Grease must stay in, and salt water out, of a needle cup that rocks up to 42° each way on a steering joint's journal. Measured from the joint's centre, the 10 mm journal rises from a 13 mm shoulder at 9 mm, with a 0.6 mm root radius, and the cup's flat rim, about 10 to 14.2 mm in diameter, lies at 11.5 mm. The seal is already on the journal when that journal is passed through the cup's 15 mm seat, and with eight to a shaft the yearly need is 240,000.

NBR stands up to grease and stretches over the journal, so the seal needs no metal case and can be compression moulded in one piece.

Its bore is 9.7 mm, so it grips the 10 mm journal and stays still while the cup rocks. A bevel at the foot of the bore clears the root radius. The 1.2 mm thick base sits on the shoulder, and from it a 0.6 mm lip flares out to 14 mm in diameter. That is small enough to pass the 15 mm seat, and it still lands on the cup's rim.

The free lip reaches 11.8 mm from the joint's centre, 0.3 mm past the rim, so the cup keeps it bent and pressed.

CAD program (CadQuery, mm):

```python
"""Seal. It grips the journal's root, and its lip bears on the cup's rim."""

import cadquery as cq

cup_top = 20
cup_l = 8.5
journal_d = 10
root_r = 0.6
stub_d = 13
shoulder = 9
seal_d, seal_t, seal_lip, lip_press, stretch = 14, 1.2, 0.6, 0.3, 0.3  # the seals are small enough to enter the cups' seats


def turned(corners):
    """A section of (radius, z), revolved about z."""
    return cq.Workplane("XZ").polyline(corners).close().revolve(360, (0, 0), (0, 1))


r, back, tip = (journal_d - stretch) / 2, shoulder + seal_t, cup_top - cup_l + lip_press
seal = turned([(r, shoulder + root_r), (r + root_r, shoulder), (stub_d / 2, shoulder), (seal_d / 2, tip), (seal_d / 2 - seal_lip, tip), (r + 1, back), (r, back)])

result = seal
```
